A small hand-launched aircraft lands on its belly. This part takes the blow from the belly skin and leads it into two bulkheads.

Positions: x aft from the nose, z up from the fuselage's axis, all on the centre plane.

- Bulkheads, each 2 mm thick and free to be slotted: front at x 136–138, solid from the belly up to z = -77; main at x 308–310, solid up to z = -70.
- Belly skin's inner face: about z = -95 at the front bulkhead, -98 at x = 190, -86 at the main one.
- A 1.5 mm cross plate stands at x = 190–191.5, with its top at z = -80. The two must cross.
- Keep below z = -68; cables run above.
- Load: 175 N upward at x = 165, from 1.19 kg at 15 g.
- As light as possible. Dry inside.
- 60 a year.

The load acts in one upright plane, so a flat plate on edge does the job: 1.5 mm birch plywood, laser-cut, with no tool to pay for. Its lower edge follows the skin, less 0.12 mm for glue, and its top lies at z = -70, which makes it up to 28 mm deep.

A tab at each end goes through its bulkhead, and the plate's ends are glued to both. The front joint takes 147 N on 18 x 1.5 mm, or 5.4 MPa in shear. The cross plate laps in a slot from below, up to z = -88.9. In bending that slot is the weakest place, with 18.9 mm left above it. As a beam on the two bulkheads, the keel carries 27.8 N x 117 mm = 3.25 N m there. With a section modulus of 89 mm³ that is 37 MPa, close to the plywood's limit of some 40 MPa. The glued cross plate fills the slot on the compressed side, and the skin helps too.

Six 12 mm holes at mid-height save mass where bending stress is low. None lies at x = 165, under the load.

The model, in FreeCAD:

```python
"""Keel. Takes the landing from the belly to both bulkheads.
Drawn lying flat: x runs aft from the nose, y is the height over the fuselage's axis (the brief's z), and the thickness goes from z = 0 to 1.5."""

import math
import FreeCAD as App
import Part
from FreeCAD import Vector

SHELL = 0.5
GLUE = 0.12
PLY, BULKHEAD, SLOT_PLAY = 1.5, 2, 0.2  # birch plywood
TAIL = 784
POD = [(0, 0, 0, 0), (6, 14, 17, 22), (25, 28, 36, 46), (50, 39, 54, 66), (80, 48, 70, 82), (120, 55, 83, 93), (170, 59, 89, 98), (230, 58, 83, 97),
       (300, 53, 70, 88), (390, 43, 54, 66), (480, 34, 42, 44), (570, 27, 34, 29), (660, 23, 27, 23), (TAIL, 19, 19, 19), (810, 18.2, 17.4, 18.2)]
FRONT_X = 136
MAIN_X = 308
KEEL_TOP, KEEL_TABS, KEEL_HOLES, KEEL_HOLE, FORMER = -70, ((-89, -82), (-81, -74)), (156, 173, 208, 228, 248, 268), 12, (190, -80, -89)  # the former: x, top, middle of its lap


def eased(table, x):
    """The row at x, on smooth curves through the rows of the table."""
    k = max(i for i in range(len(table) - 1) if i == 0 or table[i][0] <= x)
    rate = lambda i, c: (table[i + 1][c] - table[i][c]) / (table[i + 1][0] - table[i][0])

    def slope(i, c):
        if i in (0, len(table) - 1):
            return rate(min(i, len(table) - 2), c)
        before, after = table[i][0] - table[i - 1][0], table[i + 1][0] - table[i][0]
        return (rate(i - 1, c) * after + rate(i, c) * before) / (before + after)

    h = table[k + 1][0] - table[k][0]
    t = (x - table[k][0]) / h
    return [(1 + 2 * t) * (1 - t) ** 2 * table[k][c] + t * (1 - t) ** 2 * h * slope(k, c) + t * t * (3 - 2 * t) * table[k + 1][c] + t * t * (t - 1) * h * slope(k + 1, c) for c in range(1, len(table[0]))]


def between(pair, share):
    return pair[0] + (pair[1] - pair[0]) * share


def pod_at(x, inset=0):
    """Half width, height and depth of the fuselage at x, so far under its skin."""
    table = [(math.sqrt(row[0]), *row[1:]) for row in POD]
    size = lambda on, c: eased(table, math.sqrt(on))[c]
    sizes = []
    for c in range(3):
        on, lean = max(x - inset, 0.02), 0
        for _ in range(6 if inset else 0):
            lean = math.atan((size(on + 0.01, c) - size(on, c)) / 0.01)
            on = max(x - inset * math.sin(lean), 0.02)
        sizes.append(size(on, c) - inset * math.cos(lean))
    return sizes


start = FRONT_X + BULKHEAD
belly = [Vector(x, -pod_at(x, SHELL + GLUE)[2], 0) for x in (between((start, MAIN_X), k / 10) for k in range(11))]
curve = Part.BSplineCurve()
curve.interpolate(belly)
sides = Part.makePolygon([belly[-1], Vector(MAIN_X, KEEL_TOP, 0), Vector(start, KEEL_TOP, 0), belly[0]])
keel = Part.Face(Part.Wire([curve.toShape(), *sides.Edges])).extrude(Vector(0, 0, PLY))

tabs = [Part.makeBox(BULKHEAD, y1 - y0, PLY, Vector(x, y0, 0)) for x, (y0, y1) in zip((FRONT_X, MAIN_X), KEEL_TABS)]
keel = keel.multiFuse(tabs).removeSplitter()

wide = PLY + SLOT_PLAY
slot = Part.makeBox(wide, FORMER[2] + 120 + SLOT_PLAY, PLY + 2, Vector(FORMER[0] + PLY / 2 - wide / 2, -120 - SLOT_PLAY / 2, -1))
keel = keel.cut(slot)
for x in KEEL_HOLES:
    keel = keel.cut(Part.makeCylinder(KEEL_HOLE / 2, PLY + 2, Vector(x, (KEEL_TOP - pod_at(x)[2]) / 2, -1)))

result = keel
Part.show(result)
```
